A limp plastic liner arches over each wheel of a small vehicle. At full lock the tyre passes 12 mm from the liner's flanks, so each flank has to be held back from behind.

Datum: the point on the frame rail's flat underside straight above the axle.

- The rail is 40 mm wide, of weldable steel. Up to 26 mm fore and aft of the datum the liner's crown is screwed flat against its underside, which is then free up to 155 mm; on one side the rail ends there, and the part may stand out beyond it.
- The liner is fixed with one M5 screw, put in from the wheel's side. Its back is there 229 mm along from the datum and 117 mm down, and leans 30 degrees from the vertical, inward at the top.
- Packed snow or mud may press the flank toward the tyre with 50 N. The tyre must still pass.
- Nobody can reach behind the liner with a spanner.
- Quantity: 800 a year.

This is a cantilever, so thickness decides. From the screw to the bend at the rail is 132 mm. With 50 N, a strip 25 mm wide and 3 mm thick sees 6.6 N·m, or 175 MPa, and gives way by 3.2 mm, well inside the 12 mm gap. At the rail's end the last 8 mm of the foot hang free too, which makes it 6.8 N·m, about 180 MPa and 3.8 mm; that still passes. At 2 mm thick it would see nearly 400 MPa and stay bent.

I cut it by laser from S235 and fold it once, by 60 degrees. The 35 mm foot then lies flat under the rail, pointing back toward the axle, where it is welded; at the rail's end 27 mm of it lie under metal. The leg follows the liner's 30 degree lean, so it meets the liner squarely at the screw. It runs 12 mm past the screw to support the sheet on both sides.

The M5 thread is tapped straight into the 3 mm strip, since no nut could be held behind it. The stay is coated with the frame.

CAD program (CadQuery, mm):

```python
"""Liner stay. Its foot is welded under a side rail; its tip holds a liner's flank off the tyre. The liner lies on z = 0. The origin is the screw's axis at the liner's back, not the brief's datum; x points up the leg, z to the wheel."""

import math
import cadquery as cq

SHEET = 2
LINER_R = 258

LINER_FLAT = 26
LINER_BEND = LINER_R - LINER_FLAT
STAY_W = 25
STAY_T = 3
STAY_FOOT = 35
STAY_TIP = 12
STAY_LEAN = 30
STAY_HOLE_D = 5

lean = math.radians(STAY_LEAN)
seat_z = LINER_FLAT + (LINER_BEND + SHEET) * math.sin(lean)
leg = (LINER_R + SHEET - STAY_T - seat_z) / math.cos(lean)
run, rise = STAY_FOOT * math.sin(lean), STAY_FOOT * math.cos(lean)
outer = leg + STAY_T * math.tan(lean)

stay = (
    cq.Workplane("XZ")
    .polyline([
        (leg + run, rise),
        (leg, 0),
        (-STAY_TIP, 0),
        (-STAY_TIP, -STAY_T),
        (outer, -STAY_T),
        (leg + run + STAY_T * math.cos(lean), rise - STAY_T * math.sin(lean)),
    ])
    .close()
    .extrude(STAY_W / 2, both=True)
)
stay = stay.edges("|Y").edges(cq.selectors.NearestToPointSelector((leg, 0, 0))).fillet(STAY_T)
stay = stay.edges("|Y").edges(cq.selectors.NearestToPointSelector((outer, 0, -STAY_T))).fillet(2 * STAY_T)
stay = stay.cut(cq.Workplane("XY").circle(STAY_HOLE_D / 2).extrude(-STAY_T))

result = stay
```
